Short drive shaft from a gear inside a pool cleaner to its right wheel. Distances run outward along the shaft from the gear's outer face.

- Gear: a hexagon socket, 7.44 across flats and 8 deep, going inward from 0. The shaft is pressed in.
- Bearing: acetal, 2.8 to 27.8, flush with the body's wall. Its bore is 9.83 at the outer end and narrows inward by 0.7° a side.
- Wheel: an internal ring of 104 teeth, module 1.25, 20°, starting at 31.8, with its mesh plane at 38.8. Its axis is 59.375 from yours. Its tooth gaps are shifted away from that axis by 0.2 module, reach from 63.6 to 66.9 from it at the mesh plane, and narrow by 0.7° a side toward the web. The wheel's web is beyond 50.
- The wheel is pushed on from outside, unseen, over your teeth.

Worst torque is 0.22 N m, when this wheel does all the work, at about 220 rpm. It runs wet and ungreased. We need 30,000 a year.

The centre distance asks for nine teeth: 1.25 × (104 − 9) / 2 = 59.375. At 0.22 N m they carry 39 N, or 42 N along the line of pressure, and they overhang the bearing by 11 mm. At the hollow root of the pinion behind the collar, 42 N × 8.7 mm bends the shaft at about 8 MPa. The weakest section is just above the round at the foot of a tooth, 1.6 mm thick and 12 mm long in mesh: if one tooth takes all 39 N at its tip, 3.1 mm up, that is 39 × 3.1 × 6 / (12 × 1.6²) = 24 MPa. Glass-filled PBT breaks at well over 100 MPa and takes that, hardly swells in water, and lets hexagon, journal and pinion be one moulding. But this material cracks from sharp corners, so the tooth roots have 0.2 mm rounds, which keep the peak stress there under twice that, or 48 MPa. At the mesh plane the rounds end 4.05 mm from the shaft's axis, and the wheel's teeth come no nearer to it than 63.6 − 59.375 = 4.2 mm. Both narrow alike toward the web, so the gap stays.

The journal starts at 9.6 mm and tapers with the bearing's bore, so the play stays at 0.12 mm a side and the draft costs nothing. An 18 mm collar just outside the bearing stops the shaft from moving inward. The mould parts there.

The teeth are shifted outward by 0.3 module against undercut, and their last 1 mm is bevelled to guide the wheel on. Core pins from both ends hollow the shaft, with a 2 mm plug left under the bearing's mouth. The wall is about 1.8 mm at the hexagon and 2 mm under the teeth, but up to 3.2 mm in the journal, whose core has to pass through the hexagon.

CAD program (CadQuery, mm):

```python
"""Right shaft."""

from math import acos, cos, hypot, pi, radians, sin, tan
import cadquery as cq

RIB = 2.0
DRAFT = 0.7  # degrees
GAP = 0.3  # between pieces that pass each other
LEAD_IN = 0.5
BODY_HALF = 87
TURBINE_X = -16  # the turbine, which drives the gear, stands right of the cleaner's middle
TURBINE_END = 43.2
MODULE, PRESSURE_ANGLE, BACKLASH, SHIFT = 1.25, 20, 0.3, 0.3
PINION_FORM = (0.95, 1.7)
PINION_TEETH = 9
ROOT_ROUND = 0.2  # glass-filled PBT cracks from sharp corners
TRAIN_X = TURBINE_X - TURBINE_END
PINION_END, MESH_X = 104, 98
SHAFT_R, SHAFT_COLLAR_R, SHAFT_BORE_R = 4.8, 9, 2
HEX_FLATS = 7.5
HEX_LONG = 8


def lean(length, draft=DRAFT):
    """What a drafted face gives way over that length."""
    return abs(length) * tan(radians(draft))


def post(r, zs):
    """A round of radius r at zs[0] that narrows toward zs[1]."""
    length = zs[1] - zs[0]
    return cq.Solid.makeCone(
        r, r - lean(length), abs(length), cq.Vector(0, 0, zs[0]), cq.Vector(0, 0, length)
    )


def gear_outline(teeth, shift, form, grow=0):
    """Involute teeth, the first on +x, grown all round by grow."""
    angle = radians(PRESSURE_ANGLE)
    pitch = MODULE * teeth / 2
    base = pitch * cos(angle)
    addendum, dedendum = form
    tip, root = pitch + MODULE * (shift + addendum) + grow, pitch + MODULE * (shift - dedendum) + grow
    thick = MODULE * (pi / 2 + 2 * shift * tan(angle)) - BACKLASH / 2 + 2 * grow / cos(angle)
    middle = (base + tip) / 2

    def flank(r, tooth, side):
        roll = acos(min(base / r, 1))
        half = thick / (2 * pitch) + tan(angle) - angle - tan(roll) + roll
        turn = 2 * pi * tooth / teeth + side * half
        return r * cos(turn), r * sin(turn)

    gear = cq.Workplane("XY").moveTo(*flank(root, 0, -1))
    for k in range(teeth):
        if k:
            gear = gear.lineTo(*flank(root, k, -1))
        gear = (
            gear.lineTo(*flank(base, k, -1))
            .threePointArc(flank(middle, k, -1), flank(tip, k, -1))
            .lineTo(*flank(tip, k, 1))
            .threePointArc(flank(middle, k, 1), flank(base, k, 1))
            .lineTo(*flank(root, k, 1))
        )
    face = cq.Face.makeFromWires(gear.close().val())
    corners = [v for v in face.Vertices() if hypot(v.X, v.Y) < root + 0.01]
    return face.fillet2D(ROOT_ROUND, corners).outerWire()


def drafted_gear(teeth, shift, zs, true_at, form):
    """Teeth that are true to size at true_at and smaller toward zs[1]."""
    way = 1 if zs[1] > zs[0] else -1
    ends = [
        gear_outline(teeth, shift, form, way * (true_at - z) * lean(1)).moved(cq.Location((0, 0, z)))
        for z in zs
    ]
    return cq.Workplane(obj=cq.Solid.makeLoft(ends, True))


def tip_radius(teeth, shift, form):
    return MODULE * (teeth / 2 + shift + form[0])


def pinion(start, side):
    """The wheel's end of a drive shaft, along z; a lead-in guides the wheel on."""
    end, tip_r = side * PINION_END, tip_radius(PINION_TEETH, SHIFT, PINION_FORM)
    blank = (
        cq.Workplane("XZ")
        .polyline([(0, start), (tip_r + 1, start), (tip_r + 1, end - side * 2), (tip_r - 1, end), (0, end)])
        .close()
        .revolve(360, (0, 0, 0), (0, 1, 0))
    )
    return drafted_gear(PINION_TEETH, SHIFT, (start, end), side * MESH_X, PINION_FORM).intersect(blank)


def make_right_shaft():
    """z runs inward from the wheel's end, and z = 0 is the cleaner's middle.

    The gear's outer face is at z = -59.2; the brief's distances run from there toward -z.
    """
    collar, end = -BODY_HALF - GAP, TRAIN_X + HEX_LONG
    return (
        cq.Workplane("XY", origin=(0, 0, TRAIN_X))
        .polygon(6, HEX_FLATS / cos(pi / 6))
        .extrude(HEX_LONG)
        .faces(">Z")
        .edges()
        .chamfer(LEAD_IN)
        .union(post(SHAFT_R, (collar, TRAIN_X)))
        .union(cq.Workplane("XY", origin=(0, 0, collar - RIB)).circle(SHAFT_COLLAR_R).extrude(RIB))
        .union(pinion(collar - RIB, -1))
        .cut(cq.Workplane(obj=post(SHAFT_BORE_R, (end, collar + RIB))))
        .cut(cq.Workplane(obj=post(SHAFT_BORE_R, (-PINION_END, collar))))
    )


result = make_right_shaft()
```
